Two M4 screws clamp an aluminium mast to its bracket through a T-slot. Design what they screw into.

The slot is 8 mm wide and 4.7 mm deep inside, behind a lip 2 mm thick with a 4.6 mm opening. It runs the mast's full 292 mm and is closed at the bottom by the foot plate. The piece goes in from the top before the mast is capped, and nobody can reach it afterwards. With the piece at rest in the slot, the screws must find their threads 17 mm and 51 mm above the foot plate.

Each screw is tightened to about 1.5 kN and may be loosened and tightened again in service. Some damp is to be expected. We need 150 a year.

Loose nuts would slide down the slot and be lost to the screws. A single bar that stands on the foot plate puts both threads at the right height by itself. It is 58 mm long, with the holes 17 and 51 mm from its lower end and 5 mm of metal beyond the upper one.

At 7.4 x 4 mm it slides easily in the slot but can't turn when a screw is tightened. Each edge bears on 1.4 mm of lip: 3000 N / (2 × 1.4 × 58) = 18 MPa, which the aluminium lip carries easily.

Only 4 mm of depth is left for thread, under six turns of M4. That is why the bar is steel and not aluminium: the threads are short and will be used again. Stainless 304 needs no coating, which would tighten the threads, but stainless screws need grease in it, or they can gall. The outline and corners are laser-cut from 4 mm plate, and the holes tapped through in a jig.

The model, in FreeCAD:

```python
"""Nut bar. It stands on the foot plate at z = -32, and its face at y = 0 bears on the slot's lip."""

import FreeCAD as App
import Part
from FreeCAD import Vector

BACK = Vector(0, 1, 0)
ARM_H = 203
NUT_BAR_T = 4
EAR_Z = (-15, 19)
MAST_AT_Z = 171

width = 7.4
bottom, top = MAST_AT_Z - ARM_H, EAR_Z[1] + 7

bar = Part.makeBox(width, NUT_BAR_T, top - bottom, Vector(-width / 2, 0, bottom))
bar = bar.makeFillet(1, [e for e in bar.Edges if e.BoundBox.YLength > NUT_BAR_T / 2])

holes = [Part.makeCylinder(4 / 2, NUT_BAR_T, Vector(0, 0, z), BACK) for z in EAR_Z]

result = bar.cut(holes)
Part.show(result)
```
